Battery and boards of a pool robot need one dry box, to IP68. Datum: x forward, y to port, z up from the soles, in mm.

- Room: x -192 to -133 at z 13, aft to -209 at z 68; y ±122, but at the transom only ±101 at z 13 and ±110 at z 68. Above z 104: x -216 to -125, y ±125. Two bar guides take x -148 to -134, y ±75 to ±119, up to z 96.
- Hull: posts at z 13, at x -146 and -172, y ±60, with 2.9 screws from below. The aft two have spigots 6.4 across, 1.5 high.
- Lid: at z 134, on a 180 x 2 O-ring; a 190 x 43 board hangs under it, and aft of that one of 178 x 12.
- Battery: lithium, 37 x 68 x 56 high, 300 g, held by a strap at z 76.5, screws at y ±43.5, x -159.5.
- End walls: 10.2 holes at z 94 for sockets, x -161 both sides and x -184 to starboard; a 12.4 vent hole at x -184, z 111, port.

50,000 a year.

Lithium cells call for a flame-rated plastic, so I mould the box in PC-ABS V0. The walls are 2 mm, which keeps it light and lets the water outside cool it.

The hull's stern slopes, and the box follows it: 49 mm long at the floor and 68.5 at the lid. The slope also serves as draft. Two notches in the forward corners, up to z 97, clear the bar guides.

Sealing sets the top. A flange 8 mm wide carries a groove 1.55 mm deep, which squeezes the 2 mm ring by 22%. Fourteen lid screws sit outside the ring, also at the corners, so none can leak inward.

The hull's screws enter blind bosses that stay closed toward the inside. One spigot seat is round and the other longer crosswise, so both posts fit despite shrinkage.

Inside, ribs 30 mm high hold the battery, and two posts take its strap. Two slides form the holes for sockets and vent.

CAD program (CadQuery, mm):

```python
"""Electronics box."""

import math
import cadquery as cq

DRAFT = 1
LEAST_DRAFT = 0.6
SIDES = (1, -1)  # port, starboard
PILOT = {2.2: 1.75, 2.9: 2.3, 3.5: 2.8}
BOSS = {2.2: 5, 2.9: 6.6, 3.5: 7.6}
BOX_SPIGOT = (6.4, 1.5)
SPIGOT_PLAY = 0.2
BOX_ROWS = [(13, -185, -136, 94), (68, -201.2, -135.1, 103), (80, -201.5, -134.9, 112), (134, -202.5, -134, 113)]
BOX_Z, LID_Z, BOX_R = BOX_ROWS[0][0], BOX_ROWS[-1][0], 8
BOX_WALL, BOX_NOTCH = 2, (-149, 75, 97)  # the notch clears the bar guides
BOX_FEET = [(-146, 60), (-172, 60)]
FLANGE_W = 8
FLANGE_T = 4
LID_SCREW_OUT = 4.4
LID_SCREWS_Y = (-69, -23, 23, 69)
GROOVE = (2.6, 1.55)
GROOVE_OUT = 0.5
SOCKET_X = (-161, -184)
SOCKET_Z = 94
SOCKET_HOLE = 10.2
VENT_Z, VENT_HOLE = 111, 12.4  # M12 x 1.5, above the water
BATTERY_X = -159.5
CELL_D = 18.6
PACK_L = 68
STRAP_Y, STRAP_Z = 43.5, 76.5


def rise(length, degrees=DRAFT):
    return abs(length) * math.tan(math.radians(degrees))


def outline(rect, z):
    """A closed wire round the rectangle (x0, x1, y0, y1, corner radius)."""
    x0, x1, y0, y1, r = rect
    k = r * (1 - math.sqrt(0.5))
    turns = [
        ((x0, y0 + r, z), (x0 + k, y0 + k, z), (x0 + r, y0, z)),
        ((x1 - r, y0, z), (x1 - k, y0 + k, z), (x1, y0 + r, z)),
        ((x1, y1 - r, z), (x1 - k, y1 - k, z), (x1 - r, y1, z)),
        ((x0 + r, y1, z), (x0 + k, y1 - k, z), (x0, y1 - r, z)),
    ]
    edges = []
    for (start, middle, end), following in zip(turns, turns[1:] + turns[:1]):
        if r:
            edges.append(cq.Edge.makeThreePointArc(cq.Vector(*start), cq.Vector(*middle), cq.Vector(*end)))
        if math.dist(end, following[0]) > 1e-6:
            edges.append(cq.Edge.makeLine(cq.Vector(*end), cq.Vector(*following[0])))
    return cq.Wire.assembleEdges(edges)


def inset(rect, by):
    """The same outline, moved inward."""
    x0, x1, y0, y1, r = rect
    return x0 + by, x1 - by, y0 + by, y1 - by, max(r - by, 0.4) if r else 0


def oblong(x, y, dx, dy):
    return x - dx / 2, x + dx / 2, y - dy / 2, y + dy / 2, min(dx, dy) / 2


def drafted(rect, start, end, draft=DRAFT):
    """The outline at start, carried to end; it narrows by the draft on its way."""
    return cq.Solid.makeLoft([outline(rect, start), outline(inset(rect, rise(end - start, draft)), end)], True)


def post(x, y, d, start, end, draft=DRAFT):
    """A round boss or hole, d across at start."""
    return cq.Solid.makeCone(d / 2, d / 2 - rise(end - start, draft), abs(end - start),
                             cq.Vector(x, y, start), cq.Vector(0, 0, math.copysign(1, end - start)))


def pilot(x, y, size, mouth, end):
    """The cored hole for a tapping screw."""
    return post(x, y, PILOT[size], mouth, end, LEAST_DRAFT)


def group(shapes):
    return cq.Workplane("XY").newObject(list(shapes))


def pair(*shapes):
    """Port features, and the same to starboard."""
    return group(s for shape in shapes for s in (shape, shape.mirror("XZ")))


def box_outline(wall=0, row=BOX_ROWS[-1]):
    stern, bow, half = row[1:]
    return inset((stern, bow, -half, half, BOX_R), wall)


def lid_screws():
    """Along the sides, in the middle of the ends and at the four corners; each place's x points away from the box."""
    _, stern, bow, half = BOX_ROWS[-1]
    up = (0, 0, 1)
    walls = [cq.Location((x, y, 0), up, turn) for x, turn in ((stern, 180), (bow, 0)) for y in LID_SCREWS_Y]
    walls += [cq.Location(((stern + bow) / 2, s * half, 0), up, s * 90) for s in SIDES]
    walls += [cq.Location((x, s * (half - BOX_R), 0), up, s * turn) * cq.Location((BOX_R, 0, 0))
              for x, turn in ((stern + BOX_R, 135), (bow - BOX_R, 45)) for s in SIDES]
    return [wall * cq.Location((LID_SCREW_OUT, 0, 0)) for wall in walls]


def box_body(wall=0):
    x, y, z = BOX_NOTCH
    body = cq.Workplane(obj=cq.Solid.makeLoft([outline(box_outline(wall, row), row[0]) for row in BOX_ROWS], True))
    if wall:
        body = body.cut(cq.Workplane("XY").box(600, 600, 2 * (BOX_Z + wall)))
    return body.cut(pair(drafted((x - wall, -100, y - wall, 150, 0), z + wall, 0, -LEAST_DRAFT)))


floor = BOX_Z + BOX_WALL
places = lid_screws()

box = box_body().union(group([drafted(box_outline(-FLANGE_W), LID_Z, LID_Z - FLANGE_T)]))

# lugs under the flange
lug = drafted(oblong(-2.3, 0, 11, 6.4), LID_Z - 1, LID_Z - 11)
box = box.union(group(lug.moved(place) for place in places))

box = box.cut(box_body(BOX_WALL))

# the O-ring's groove
outer, inner = (outline(box_outline(s * GROOVE[0] / 2 - GROOVE_OUT), LID_Z) for s in (-1, 1))
box = box.cut(group([cq.Solid.extrudeLinear(outer, [inner], cq.Vector(0, 0, -GROOVE[1]))]))

# blind bosses for the hull's screws; the battery's cradle
box = box.union(pair(
    *[post(x, y, BOSS[2.9] + 0.4, floor - 1, BOX_Z + 14) for x, y in BOX_FEET],
    post(*BOX_FEET[1], BOX_SPIGOT[0] + 5, floor - 1, floor + BOX_SPIGOT[1] + SPIGOT_PLAY),
    drafted((BATTERY_X - 16, BATTERY_X + 16, PACK_L / 2 + 0.2, PACK_L / 2 + 2.5, 0), floor - 1, 45, LEAST_DRAFT),
    drafted((BATTERY_X - 24.5, BATTERY_X - CELL_D - 0.3, 15, 17.2, 0), floor - 1, 45, LEAST_DRAFT),
    drafted((BATTERY_X + CELL_D + 0.1, BOX_ROWS[0][2] - 1, 15, 17.2, 0), floor - 1, 45, LEAST_DRAFT),
))

# strap posts, cored from below
box = box.union(pair(post(BATTERY_X, STRAP_Y, 9.4, BOX_Z, STRAP_Z, LEAST_DRAFT)))
box = box.cut(pair(post(BATTERY_X, STRAP_Y, 4.6, BOX_Z, STRAP_Z - 12, LEAST_DRAFT)))

# two holes to port, for a motor's socket and the vent, then two to starboard, for a motor's socket and the panel's
port_holes = (
    cq.Workplane("XZ", origin=(0, 105, 0))
    .moveTo(SOCKET_X[0], SOCKET_Z).circle(SOCKET_HOLE / 2).extrude(-55)
    .moveTo(SOCKET_X[1], VENT_Z).circle(VENT_HOLE / 2).extrude(-55)
)
starboard_holes = (
    cq.Workplane("XZ", origin=(0, -105, 0))
    .pushPoints([(x, SOCKET_Z) for x in SOCKET_X]).circle(SOCKET_HOLE / 2).extrude(55)
)
box = box.cut(port_holes).cut(starboard_holes)

# a round spigot seat to port, and one to starboard that is longer across the robot
x, y = BOX_FEET[1]
d, deep = BOX_SPIGOT[0] + SPIGOT_PLAY, BOX_SPIGOT[1] + SPIGOT_PLAY
box = box.cut(group([
    post(x, y, d, BOX_Z, BOX_Z + deep, LEAST_DRAFT),
    drafted(oblong(x, -y, d, d + 1), BOX_Z, BOX_Z + deep, LEAST_DRAFT),
]))

# pilot holes for the lid, the feet and the strap
lid_pilot = pilot(0, 0, 2.9, LID_Z, LID_Z - 12)
box = box.cut(group(lid_pilot.moved(place) for place in places))
box = box.cut(pair(
    *[pilot(x, y, 2.9, BOX_Z, BOX_Z + 11.5) for x, y in BOX_FEET],
    pilot(BATTERY_X, STRAP_Y, 2.9, STRAP_Z, STRAP_Z - 9),
))

result = box
```
